A conveyor belt 250 mm wide slides over a flat bed made in two like halves. You have one half.

Measure from the joint at mid-length, where the halves butt. Two side beams, inner faces 276 mm apart, run 2,270 mm from there. Each has a groove 3.5 mm high and 3.5 mm deep for the bed's edge. Cross members lie under the bed at 30, 760, 1,490 and 2,220 mm. Their top slots take M4 nuts, level with the groove's floor. The pulley's axis is 2,285 to 2,345 mm from the joint, and the belt comes on or off the bed at that end.

The load is 20 kg, possibly all on a 100 mm square, with the belt rubbing at up to 10 m/min. Nothing may catch the belt. Quantity: 200 a year.

The belt needs a hard, smooth face with no edge to catch it. A 3 mm sheet of 5052, laser cut and anodised, gives that and slips into the 3.5 mm grooves. It is 282 mm wide, so each edge sits 3 mm deep with 0.5 mm to spare.

At the pulley end the last 15 mm is folded down by 12°, so the belt glides on or off a slope. This nose is only 274 mm wide, because once bent it no longer lines up with the grooves and must pass between the beams. The whole half is 2,255 mm long.

Eight countersunk holes, 130 mm either side of the middle, meet the cross members. Their 9.2 mm sinks put an M4 head about 0.1 mm below the sliding face. With 20 kg on one spot I estimate 1.3 mm of sag, still to be tested.

CAD program (FreeCAD, mm):

```python
"""Slider bed."""

import FreeCAD as App
import Part
from FreeCAD import Vector
from math import cos, radians, sin, tan

LENGTH = 4800
INNER = 138  # half the clear width between the side beams
BEAM_START = 130
BEAM_L = LENGTH - 2 * BEAM_START
CROSS_FIRST = 30
CROSS_PITCH = 730
CROSS_YS = sorted(LENGTH / 2 + s * (CROSS_FIRST + CROSS_PITCH * i) for s in (-1, 1) for i in range(4))
BED_T = 3
BED_W = 282
BED_SCREW_X, BED_HOLE, BED_SINK = 130, 5.2, 9.2  # the heads lie below the sliding face
NOSE_L, NOSE_SLOPE, NOSE_HALF = 15, 12, INNER - 1  # the bed's ends dip, so that the belt meets no edge
BED_L = BEAM_L / 2 - NOSE_L
SIDES = (-1, 1)


def edges_at(shape, point):
    """The edges whose centre lies at the point."""
    return [e for e in shape.Edges if e.CenterOfMass.distanceToPoint(point) < 1e-5]


BED_HOLES = [(s * BED_SCREW_X, y - LENGTH / 2, BED_T) for y in CROSS_YS if y > LENGTH / 2 for s in SIDES]
BED_FLAT = BED_L - NOSE_L - 2 * BED_T

# The flat sheet, with its two corners at the nose rounded
flat = Part.makeBox(BED_W, BED_FLAT, BED_T, Vector(-BED_W / 2, 0, 0))
corners = [e for s in SIDES for e in edges_at(flat, Vector(s * BED_W / 2, BED_FLAT, BED_T / 2))]
flat = flat.makeFillet(2, corners)

# The folded nose, with concentric radii at the bend
slope = radians(NOSE_SLOPE)
drop = NOSE_L * tan(slope)
inner_bend = (BED_L - NOSE_L, 0)
outer_bend = (BED_L - NOSE_L + BED_T * tan(slope / 2), BED_T)
section = [
    (BED_FLAT, 0),
    inner_bend,
    (BED_L, -drop),
    (BED_L + BED_T * sin(slope), -drop + BED_T * cos(slope)),
    outer_bend,
    (BED_FLAT, BED_T),
]
wire = Part.makePolygon([Vector(-NOSE_HALF, y, z) for y, z in section + section[:1]])
nose = Part.Face(wire).extrude(Vector(2 * NOSE_HALF, 0, 0))
for bend, radius in ((inner_bend, BED_T), (outer_bend, 2 * BED_T)):
    nose = nose.makeFillet(radius, edges_at(nose, Vector(0, *bend)))

bed = flat.fuse(nose).removeSplitter()

# Countersunk screw holes, 90 degrees
sink_depth = (BED_SINK - BED_HOLE) / 2
for x, y, z in BED_HOLES:
    hole = Part.makeCylinder(BED_HOLE / 2, BED_T - sink_depth, Vector(x, y, 0))
    sink = Part.makeCone(BED_HOLE / 2, BED_SINK / 2, sink_depth, Vector(x, y, z - sink_depth))
    bed = bed.cut(hole.fuse(sink))

result = bed
Part.show(result)
```
